A light aircraft's nose wheel turns on an upright stainless stem in two plain bushes. Something on the stem must carry the nose's weight into the lower bush while the stem steers.

- Stem: 7.94 mm diameter, plain at this place.
- Lower bush: plastic, with a flange 15 mm across facing down. The part runs against it.
- Thrust: 100 N along the stem, a third of the 3 g landing weight, for a touchdown on the nose wheel first.
- Steering: 30° each way, slow, dry, with grit from the runway.
- It must never slip along the stem, and is not removed in service.
- Quantity: 50 a year.

Since the joint is permanent and the stem is stainless, the answer is a plain ring of stainless 304, turned and welded on. A clamp or set screw could creep under landing shocks.

The outside is 14 mm, just inside the 15 mm flange, so the ring never overhangs the plastic. The bore is 8 mm and slides over the stem with 0.06 mm of play, close enough to hold the face square for welding. Both rims have 0.4 mm chamfers, so no sharp edge cuts into the bush.

The running face is 13.2 mm across after the chamfer, an area of 87 mm². At 100 N that is 1.2 MPa, little for a plain plastic bush. The ring is 7 mm long, which keeps the weld, on its lower side, away from the running face.

The part in CadQuery (millimetres):

```python
"""Stem collar."""

import cadquery as cq

BUSH = (8, 10, 7.5, 15, 1)
STEM_COLLAR = (14, 7)

COLLAR_PROFILE = [
    (STEM_COLLAR[0] - 0.8, 0),
    (STEM_COLLAR[0], 0.4),
    (STEM_COLLAR[0], STEM_COLLAR[1] - 0.4),
    (STEM_COLLAR[0] - 0.8, STEM_COLLAR[1]),
    (BUSH[0], STEM_COLLAR[1]),
    (BUSH[0], 0),
]

result = (
    cq.Workplane("XZ")
    .polyline([(d / 2, z) for d, z in COLLAR_PROFILE])
    .close()
    .revolve(360, (0, 0, 0), (0, 1, 0))
)
```
